- Job: holds one upper corner of a boiler's control box to the case side. The other corner needs one too: 200,000 a year.
- Datum: the point where a horizontal 4.2 mm screw enters the box's side face.
- The inner face of the case side is 35.7 mm outboard of the datum. It is flat from 29.1 mm behind the screw axis towards the wall.
- In front of that the case steps in by 5 mm and ends in a lip, 13.7 to 14.5 mm behind the axis, which reaches 12.2 mm in. The removable front's rail fills the same 12.2 mm up to 8.5 mm behind the axis.
- At the right corner, an expansion vessel fills the space from 5 mm below the axis upwards, and from 40 mm behind it towards the wall. It comes within 2 mm of the case side.
- The box must shift by 0.5 mm any way, to centre its knobs in the front.
- Load: 40 N towards the wall, from a hand on a knob.
- Dry and indoors, in white surroundings.

The stay has to reach from a flat wall, round a lip, to a screw in front of it. I make it from 1.5 mm steel DC01, stamped and folded in a progressive die, spot welded to the side and powder coated.

A 65 mm long flange gives room for the welds. From it a flat web runs forwards and narrows along a slope, so it clears the lip by just over 1 mm. A 16 mm wide tab turns up at its end and takes the screw.

The hole is 5.6 mm, which gives the 4.2 mm screw 0.7 mm of play all round for setting the box. That serves up, down, forwards and back. Sideways a tab at the datum misses the 0.5 mm altogether, as the box then sits face to face between the tabs of the two stays. So the tab stands 0.5 mm outboard of the datum. Two 0.5 mm shims fill the gaps, one on each side or both on one. The brackets at the lower corners grip the box too, so I ask their designer to move their tabs 0.5 mm outboard and shim them likewise. Until that is done, the box can't shift sideways.

The web lies 11 mm from the screw axis and is 14 mm wide at its narrowest. The push bends it with 40 × 11/(14 × 1.5²/6) = 84 MPa, about 95 with the in-plane bending, against a yield of at least 140.

The second corner takes the same piece turned upside down, so one die makes both.

The model, in CadQuery:

```python
"""Box stay, as it stands at the right corner.

The brief's datum is at (161, -248, 0). The case's middle is at x = 0, the wall at y = 0, and z is up.
"""

import cadquery as cq

WIDTH = 395
SKIN = 0.8
BRACKET = 1.5
INNER = WIDTH / 2 - SKIN
BOX_Y = 265
PIVOT_X = 161
PIVOT_Z = -17
SETTING_HOLE = 5.6
SHIM = 0.5  # gap between the box and the tab, for setting the box sideways

y, z = -BOX_Y - PIVOT_Z, -11
bottom, top = z - BRACKET / 2, z + BRACKET / 2
bend = 2 * BRACKET
tab = PIVOT_X + SHIM  # the tab's inner face

pivot_flange = (
    cq.Workplane("XZ")
    .workplane(offset=-y - 8)
    .moveTo(tab, 8)
    .lineTo(tab, bottom + bend)
    .tangentArcPoint((bend, -bend))
    .lineTo(170, bottom)
    .lineTo(170, top)
    .lineTo(tab + bend, top)
    .tangentArcPoint((-BRACKET, BRACKET))
    .lineTo(tab + BRACKET, 8)
    .close()
    .extrude(16)
)

side_flange = (
    cq.Workplane("XZ")
    .workplane(offset=150)
    .moveTo(185, top)
    .lineTo(INNER - bend, top)
    .tangentArcPoint((bend, -bend))
    .lineTo(INNER, z - 14)
    .lineTo(INNER - BRACKET, z - 14)
    .lineTo(INNER - BRACKET, top - bend)
    .tangentArcPoint((-BRACKET, BRACKET))
    .lineTo(185, bottom)
    .close()
    .extrude(215 - 150)
)

plate = (
    cq.Workplane("XY")
    .workplane(offset=bottom)
    .polyline([(166, -150), (166, y - 8), (172, y - 8), (190, -220), (190, -150)])
    .close()
    .extrude(BRACKET)
)

setting_hole = (
    cq.Workplane("YZ", origin=(tab, y, 0))
    .circle(SETTING_HOLE / 2)
    .extrude(BRACKET)
)

result = plate.union(pivot_flange).union(side_flange).cut(setting_hole)
```
